At the tip of a robot's wrist sits a small reducer whose rim is exposed. We want a ring that covers it and spreads the pressure of its screws. The arm works in paper dust, 24 rings a year.

Heights are from the wrist's front face, on the roll axis:
- The wrist's nose is 56 mm across, with six M2.5 threads on a 44 mm circle.
- The reducer's fixed flange lies on that face, 50 mm across and 5 mm thick, with matching holes. It must be clamped hard against the wrist.
- Its output hub, 37 mm across, turns inside and ends at 11 mm.
- The tool flange turns with it. Its 54 mm disc begins at 14.5 mm.
- At the joint's zero two dots stand in line: one on the side of the nose, 5 mm behind the face and midway between two threads, and one on the tool adapter, at 21 mm.

The screws react 8 N m of peak torque. Nothing may rub, and no screw head may stand in the disc's way.

One ring can be washer, cover and dust lip. It is turned from 6061 and drilled on the mill.

An inner shelf, from 5 to 11 mm, rests on the reducer's flange. The screws pass through both, so a 16 mm M2.5 screw still has 5 mm of thread in the wrist, twice its diameter. The shelf's 38.8 mm bore leaves 0.9 mm round the turning hub.

Outside, a skirt of 50.1 mm bore drops over the flange. It stops 0.5 mm above the wrist's face. If it touched there, the screws would clamp the ring and not the reducer.

Above the shelf a recess 3 mm deep takes the 2.5 mm screw heads. The rim ends at 14 mm, so the tool flange passes 0.5 mm above it and little dust gets in.

The outside is 56 mm, flush with the wrist. A drilled dot on it marks the joint's zero. The six holes let the ring go on in six ways, so its dot must be set in line with the wrist's.

CAD program (FreeCAD, mm):

```python
"""Nose ring."""

import math
import FreeCAD as App
import Part
from FreeCAD import Vector

CLEARANCE = {2.5: 2.9, 3: 3.4, 4: 4.5, 5: 5.5, 6: 6.6, 8: 9}
LEAD_IN = 0.5


def polar(radius, angle, centre=(0, 0)):
    return centre[0] + radius * math.cos(math.radians(angle)), centre[1] + radius * math.sin(math.radians(angle))


def ring_of(diameter, count, start=0, centre=(0, 0)):
    return [polar(diameter / 2, start + 360 * k / count, centre) for k in range(count)]


od, flange = 50, 5
ring_d, count, bolt_d = 44, 6, 2.5
NOSE_D = 56


def turned(profile):
    """Revolves a profile of (radius, z) about z."""
    points = [Vector(radius, 0, z) for radius, z in profile]
    face = Part.Face(Part.makePolygon(points + points[:1]))
    return face.revolve(Vector(0, 0, 0), Vector(0, 0, 1), 360)


def clear(d, level, grip, points):
    """The holes that a set of screws passes."""
    return [Part.makeCylinder(CLEARANCE[d] / 2, grip, Vector(x, y, level - grip)) for x, y in points]


def zero_mark(level, z):
    """Drills one dot, which stands in line with the neighbour's dot at the joint's zero"""
    return Part.makeCylinder(1, 2, Vector(0, level - 1, z), Vector(0, 1, 0))


grip = flange + 6
level = grip
part = turned([(od / 2 + 0.05, 0.5), (NOSE_D / 2, 0.5), (NOSE_D / 2, 13.5), (NOSE_D / 2 - LEAD_IN, 14), (24.8, 14), (24.8, level), (19.4, level), (19.4, flange), (od / 2 + 0.05, flange)])
part = part.cut(clear(bolt_d, level, grip, ring_of(ring_d, count)))
part = part.cut(zero_mark(NOSE_D / 2, 9))

result = part
Part.show(result)
```
